A gripper finger consists of two 8 mm plates, 38 mm apart, and needs a part that makes them act together. Measured from the finger's pivot with the jaw shut, x toward the tip, both plates have a 6 mm dowel hole at (80, −20) and 6.6 mm holes at (68, −20) and (92, −20). The plates' gripping teeth are cut up to y = −27.5, and their back edge slopes down to y = −13 at x = 100. Nothing may stand out of that outline. From x = 108 on, the opposite finger's hook enters between the plates. A side blow on the tip, 128 mm from the pivot, can reach 1200 N. As the finger opens, its plates also carry a rope past a fixed cutter blade close beside one of them, and that plate takes most of the cutter's load. The jaw works in sea water. Yearly need: twelve.

A blow from the side would bend the struck plate alone, so the tie has to pass shear as well as hold the gap. It is a solid block of aluminium 6061-T6, milled to 38 mm between its faces and anodised.

Seen from the side it is 39 × 12 mm, from x = 61 to 100. That leaves at least 8 mm to the opposite hook, 1.5 mm to the roots of the teeth, and a little less to the back edge.

One reamed hole goes right through for a dowel that reaches into both plates and takes the shear. It is 0.03 mm under size, so the block grips the dowel. M6 threads on either side of it, 14 mm deep from each face, take screws that clamp the plates. Their drills stop short of each other in the middle.

The model, in build123d:

```python
"""Wide tie."""

from collections import namedtuple
from math import radians, tan
from build123d import *

Z = Vector(0, 0, 1)
BASE = (Align.CENTER, Align.CENTER, Align.MIN)
DOWEL_PRESS = 0.03  # off the hole that grips a dowel
LEAD = 0.5  # lead-in chamfer
LAND_LEAD = 0.4  # lead-in of a seal's land, each side, at 30 degrees; this part has none
M6 = (6, 1)
FINGER_GAPS = (38, 21)
TIE_X, TIE_Y, TIE_W = (61, 100), -20, 12  # a block ties each finger's two plates, so that they share a knock from the side and the cutter's load
TIE_SCREWS = [(68, TIE_Y), (92, TIE_Y)]
TIE_DOWEL = (80, TIE_Y)
TIE_DOWEL_D = 6


def at(point, z=Z, x=None):
    """A place whose z axis, and if given its x axis, point so."""
    return Location(Plane(origin=point, x_dir=x, z_dir=z))


Opening = namedtuple("Opening", "kind d at way depth through pitch run_out", defaults=(False, 0, 0))


def reamed(d, point, way, depth, through=False):
    return Opening("ream", d, Vector(point), way, depth, through)


def tapped(thread, point, way, depth, through=False, run_out=None):
    """run_out: how many pitches the drill goes past a blind thread."""
    return Opening("tap", thread[0], Vector(point), way, depth, through, thread[1], run_out or (3 if thread[0] < 12 else 2))


def tap_drill(hole):
    return round(hole.d - hole.pitch + 0.01, 1)


def pilot_depth(hole):
    return hole.depth + (0 if hole.through else hole.run_out * hole.pitch)


def drill(holes):
    """Cuts a table of holes in the part being built: tapped ones with their pilots, fits with their lead-ins."""
    for hole in holes:
        with Locations(at(hole.at, hole.way)):
            Cylinder(hole.d / 2, hole.depth, align=BASE, mode=Mode.SUBTRACT)
            if hole.kind == "tap" and not hole.through:
                Cylinder(tap_drill(hole) / 2, pilot_depth(hole), align=BASE, mode=Mode.SUBTRACT)
            if hole.kind in ("ream", "bore"):
                Cone(hole.d / 2 + LEAD, hole.d / 2 - LEAD, 2 * LEAD, align=BASE, mode=Mode.SUBTRACT)
            if hole.kind == "land":
                Cone(hole.d / 2 + LAND_LEAD, hole.d / 2 - LAND_LEAD, 2 * LAND_LEAD / tan(radians(30)), align=BASE, mode=Mode.SUBTRACT)


def plate_holes(kind, size, points, thickness):
    return [kind(size, (x, y, thickness), -Z, thickness, True) for x, y in points]


def cut_slot(slot):
    """Cuts it through the part being built, with its lead-in."""
    mouth = Plane(slot.at, slot.along, slot.way)
    with BuildSketch(mouth) as wall:
        SlotOverall(slot.length, slot.width)
    extrude(wall.sketch, slot.depth, mode=Mode.SUBTRACT)
    with BuildSketch(mouth) as lead_in:
        SlotOverall(slot.length + 2 * LEAD, slot.width + 2 * LEAD)
    extrude(lead_in.sketch, 2 * LEAD, taper=45, mode=Mode.SUBTRACT)


def plate(outline, thickness, holes=(), slots=()):
    with BuildPart() as part:
        extrude(outline, thickness, dir=Z)
        drill(holes)
        for slot in slots:
            cut_slot(slot)
    return part.part


def tie_holes(gap):
    return [*plate_holes(reamed, TIE_DOWEL_D - DOWEL_PRESS, [TIE_DOWEL], gap), *(tapped(M6, (x, y, z), way, min(14, gap / 2)) for x, y in TIE_SCREWS for z, way in ((0, Z), (gap, -Z)))]


gap = FINGER_GAPS[0]

with BuildSketch() as outline:
    with Locations((sum(TIE_X) / 2, TIE_Y)):
        RectangleRounded(TIE_X[1] - TIE_X[0], TIE_W, 2)

result = plate(outline.sketch, gap, tie_holes(gap))
```
